Cooling water, 2 L/min at 5 to 25 °C and 3 bar, has to carry motor heat out of an aluminium ring plate under a vacuum pump without touching the aluminium, and with no joint inside the pump's outline. The plate is 11 mm thick and reaches from 77 to 122 mm radius about the pump's axis; four M10 studs pass through it at 104 mm radius, 45° either side of the outlet and opposite, and four M5 screws in 10 mm counterbores at 106 mm, the first 20° clockwise from the outlet seen from above and the others every 90°. Both ends take quarter-inch compression elbows at 156 mm radius, 30° either side of the outlet and pointing straight out; 600 sets a year.

One unbroken tube keeps water off the aluminium and leaves joints only at the two elbows outside. It is 316L, which resists pitting in chlorinated water better than 304 and bends well.

The tube is 6.35 mm outside with a 1 mm wall. Through the 4.35 mm bore 2 L/min runs at 33.3/14.9 = 2.2 m/s.

Most of its length is a loop of 88 mm radius, which covers about 272° of the plate. There it lies between the plate's bore and the fasteners, at least 7 mm from either. Near the outlet each end turns outward through a 76° bend and runs straight to its elbow. The ends stand 34 mm out of the plate, room for the nut and a spanner.

The tight bends have a 13 mm radius, just over two diameters. Their outer wall thins to about 1/(1 + 3.2/13) = 0.8 mm, and 3 bar loads that with only 0.3 × 2.2/0.8 = 0.8 MPa.

The part in CadQuery (millimetres):

```python
"""Water tube."""

from math import asin, cos, degrees, hypot, radians, sin, sqrt
import cadquery as cq

TUBE_D, TUBE_WALL, TUBE_BEND, TUBE_LINK, TUBE_LOOP, TUBE_END, TUBE_ANGLE = 6.35, 1, 13, 12, 88, 156, 30
TUBE_PIVOT = hypot(TUBE_LOOP + TUBE_BEND, TUBE_LINK)
TUBE_LEAN = degrees(asin(TUBE_BEND / TUBE_PIVOT) + asin(TUBE_LINK / TUBE_PIVOT))
TUBE_STRAIGHT = TUBE_END - sqrt(TUBE_PIVOT ** 2 - TUBE_BEND ** 2)


def side(angle, r, z):
    """A place on the pump's side: its z points outward, its y upward."""
    a = radians(angle)
    return cq.Plane(
        origin=(r * sin(a), -r * cos(a), z),
        xDir=(cos(a), sin(a), 0),
        normal=(sin(a), -cos(a), 0),
    )


def water_path():
    a = radians(TUBE_ANGLE)
    lean = radians(TUBE_ANGLE + TUBE_LEAN)
    reach = TUBE_END - TUBE_STRAIGHT

    end_x, end_y = TUBE_END * sin(a), -TUBE_END * cos(a)
    bend_x, bend_y = reach * sin(a), -reach * cos(a)
    loop_x, loop_y = TUBE_LOOP * sin(lean), -TUBE_LOOP * cos(lean)
    link_x, link_y = loop_x - TUBE_LINK * cos(lean), loop_y - TUBE_LINK * sin(lean)

    return (
        cq.Workplane("XY")
        .moveTo(end_x, end_y)
        .lineTo(bend_x, bend_y)
        .tangentArcPoint((link_x, link_y), relative=False)
        .lineTo(loop_x, loop_y)
        .tangentArcPoint((0, TUBE_LOOP), relative=False)
        .tangentArcPoint((-loop_x, loop_y), relative=False)
        .lineTo(-link_x, link_y)
        .tangentArcPoint((-bend_x, bend_y), relative=False)
        .lineTo(-end_x, end_y)
    )


tube = (
    cq.Workplane(side(TUBE_ANGLE, TUBE_END, 0))
    .circle(TUBE_D / 2)
    .circle(TUBE_D / 2 - TUBE_WALL)
    .sweep(water_path(), clean=False)
)

result = tube
```
